Gas leaves the bottom of a cold trap sideways, on its way to a vacuum pump. This short section of the trap's upright body provides the outlet. A clamp ferrule is welded to each end, 101.6 mm outside and 97.4 mm in the bore; the two weld edges are 54 mm apart. The outlet pipe, 41 mm outside, is welded in square to the body with its axis 30.4 mm above the lower edge. Under vacuum a bellows pulls on that pipe with about 170 N. The body is parted at the clamps for cleaning. One goes into each of 25 systems a year.

The ferrules set bore and outside, so standard 101.6 × 2.1 mm tube in 304 continues them without a step where film could catch. It is sawn to 54 mm. Air pressure puts only 0.101 × 50 / 2.1 = 2.4 MPa in the wall.

The outlet is one 41.2 mm hole, milled through one side only with the tube held in V-blocks. The 0.2 mm of clearance lets the pipe be set square before welding. A pull of 170 N on a weld 129 mm round is negligible.

The tight spot is above the hole. It ends 3 mm below the upper edge, against 9.8 mm at the lower one. The pipe therefore has to be tacked first and the upper ferrule welded with little heat, or the narrow strip will draw in.

The part in build123d (millimetres):

```python
"""Trap spool."""

from build123d import *

TUBE = 38
SHEET = 1.5
BASE_Z = 86
SILL_Z = BASE_Z + TUBE
FLOOR_T = 2
FLOOR_Z = SILL_Z + FLOOR_T
PIPE_D = 41
TRAP_D = 101.6
TRAP_WALL = 2.1
TRAP_JOINTS = (432, 514)
FERRULE_L = 13
GASKET_T = 2
KF_WEB = 3.9
PUMP_H = 255
MOUNT_H = 25
VALVE_ARM = 65
PUMP_Z = FLOOR_Z + SHEET + MOUNT_H
FORE_Z = PUMP_Z + PUMP_H + KF_WEB + VALVE_ARM
RIGHT = (1, 0, 0)
LEFT = (-1, 0, 0)
BACK = (0, 1, 0)
UP = (0, 0, 1)
CUT = Mode.SUBTRACT


def at(origin, z=UP, x=None):
    """The place whose z axis points along z."""
    return Plane(origin, x_dir=x or (BACK if abs(z[0]) == 1 else RIGHT if z[0] == 0 else UP), z_dir=z).location


def rods(d, starts, way, length, mode=Mode.ADD):
    if starts:
        with Locations([at(start, way) for start in starts]):
            Cylinder(d / 2, length, align=(Align.CENTER, Align.CENTER, Align.MIN), mode=mode)


def drill(d, starts, way, depth):
    rods(d, starts, way, depth, CUT)


def disc(d, z0, z1, centres=((0, 0),), mode=Mode.ADD):
    rods(d, [(x, y, z0) for x, y in centres], UP, z1 - z0, mode)


def holes(d, z0, z1, centres=((0, 0),)):
    disc(d, z0, z1, centres, CUT)


TRAP_BORE = TRAP_D - 2 * TRAP_WALL
SPOOL_Z = TRAP_JOINTS[0] + GASKET_T / 2 + FERRULE_L

long = TRAP_JOINTS[1] - GASKET_T / 2 - FERRULE_L - SPOOL_Z
with BuildPart() as tube:
    disc(TRAP_D, 0, long)
    holes(TRAP_BORE, 0, long)
    drill(PIPE_D + 0.2, [(0, 0, FORE_Z - SPOOL_Z)], LEFT, TRAP_D)

result = tube.part
```
